- Closes one end of a flared cargo tray, and comes off by hand for long loads.
- Datum: x from the tray's middle, z from the ground. The deck it stands on is at z 295.
- Tray: 510 mm wide up to z 325, then flaring by 30 degrees a side to flanges with tops at z 417, edges at x ±372.
- It hangs on M5 studs at (±243, 310) and (±319, 403), under wing nuts.
- Three straps of 25 mm webbing loop over its top edge at x 0 and ±167, each pulling 400 N inward.
- Stiffeners 3 mm thick get welded on its outer face, located by 20 mm tabs. Lower faces at z 404 (tabs at x ±88, ±264) and z 315 (±66, ±198); an upright one between them at x 0.
- The board at one end of each tray also gets a tube stub, 20 mm across, welded through it at (61, 379).
- Cargo pushes outward with 1,500 N.
- 400 a year.

With stiffeners taking the cargo's push, the board itself can be a flat 3 mm S355 sheet, laser-cut with no bends. Its outline follows the tray's flare, with an ear round each upper stud, and ends at z 418.

Stud holes are 6.6 mm for M5, so that the board drops on four studs even if the welded tray is a little out. The tabs' slots have 0.4 mm of play, and place the stiffeners without a jig.

Each strap slot is 28 x 4 mm under a bar 6 mm high. A pull of 400 N bends that bar by 400 x 28 / 8 = 1,400 N mm, which is 156 MPa on 9 mm³.

Six slanted slots of 63 x 20.4 mm take out about 0.17 kg, and the tube stub fits the upper end of one with 0.4 mm of play. They stop 15 mm below the upper stiffener, which leaves it a strip of board to work with. Outline and slots are to be broken by 0.3 mm on both faces before painting, since hands and webbing run over them; the model leaves these edges sharp.

The model, in CadQuery:

```python
"""End board. Flared like the tray, with six slanted slots, three strap slots and the ribs' mortises.
It is drawn flat: y is the height over the ground, and z runs outward from the board's inner face."""

from math import radians, tan
import cadquery as cq

SIDES = (-1, 1)
CLEAR = {3: 3.4, 4: 4.5, 5: 5.5, 6: 6.6, 8: 9}  # clearance holes, ISO 273
SHEET = 2
HULL_X = 255
HULL_TOP = 291
GASKET = 2
DECK_Z = HULL_TOP + GASKET
DECK_TOP = DECK_Z + SHEET
TRAY_X = 372
KNEE_Z = 325
LEAN = 30
BOARD_STUDS = [(243, 310), (319, 403)]  # x and z of the end boards' wing nuts
BOARD_T, BOARD_TOP, EAR_Z, EAR = 3, 418, 411, 9
SLOT_XS, SLOT_Z, SLOT_L, SLOT_W, SLOT_LEAN = (51, 136, 221), 360, 63, 20.4, 28
RIB_TAB = 20
TAB_PLAY = 0.4
UPPER_RIB_Z = 404
UPPER_TABS = (88, 264)
LOWER_RIB_Z = 315
LOWER_TABS = (66, 198)
WEB_SLOT = (28, 4)
LONG_STRAP_XS = (-167, 0, 167)
BOARD_BAR = 6


def lean_x(z):
    """The tray side's outer face at a height over its knee."""
    return HULL_X + (z - KNEE_Z) * tan(radians(LEAN))


def board_edge():
    """The end board's edge, from the deck round the ear of its upper stud and out to the flange's edge."""
    x, z = BOARD_STUDS[1]
    return [(HULL_X, DECK_TOP, 0), (HULL_X, KNEE_Z, 0), (lean_x(z - EAR), z - EAR, 3), (x + EAR - 2, z - EAR, 6), (x + 2 * EAR, EAR_Z - 1, 6), (TRAY_X, EAR_Z + 1, 1)]


half = [*board_edge(), (TRAY_X, BOARD_TOP, 1)]
corners = [*half, *[(-x, z, r) for x, z, r in reversed(half)]]

board = cq.Workplane("XY").polyline([(x, z) for x, z, r in corners]).close().extrude(BOARD_T)
for x, z, r in corners:
    if r:
        board = board.edges("|Z").edges(cq.selectors.NearestToPointSelector((x, z, BOARD_T / 2))).fillet(r)

for s in SIDES:
    board = (
        board
        .pushPoints([(s * x, SLOT_Z) for x in SLOT_XS])
        .slot2D(SLOT_L, SLOT_W, 90 - s * SLOT_LEAN)
        .cutBlind(BOARD_T)
        .pushPoints([(s * x, z) for x, z in BOARD_STUDS])
        .circle(CLEAR[6] / 2)
        .cutBlind(BOARD_T)
        .pushPoints([(s * x, z + BOARD_T / 2) for xs, z in ((UPPER_TABS, UPPER_RIB_Z), (LOWER_TABS, LOWER_RIB_Z)) for x in xs])
        .rect(RIB_TAB + TAB_PLAY, BOARD_T + TAB_PLAY)
        .cutBlind(BOARD_T)
    )

board = (
    board
    .pushPoints([(0, (UPPER_RIB_Z + LOWER_RIB_Z + BOARD_T) / 2)])
    .rect(BOARD_T + TAB_PLAY, RIB_TAB + TAB_PLAY)
    .cutBlind(BOARD_T)
)

strap_slots = (
    cq.Workplane("XY")
    .pushPoints([(x, BOARD_TOP - BOARD_BAR - WEB_SLOT[1] / 2) for x in LONG_STRAP_XS])
    .rect(*WEB_SLOT)
    .extrude(BOARD_T)
    .edges("|Z")
    .fillet(1)
)

result = board.cut(strap_slots)
```
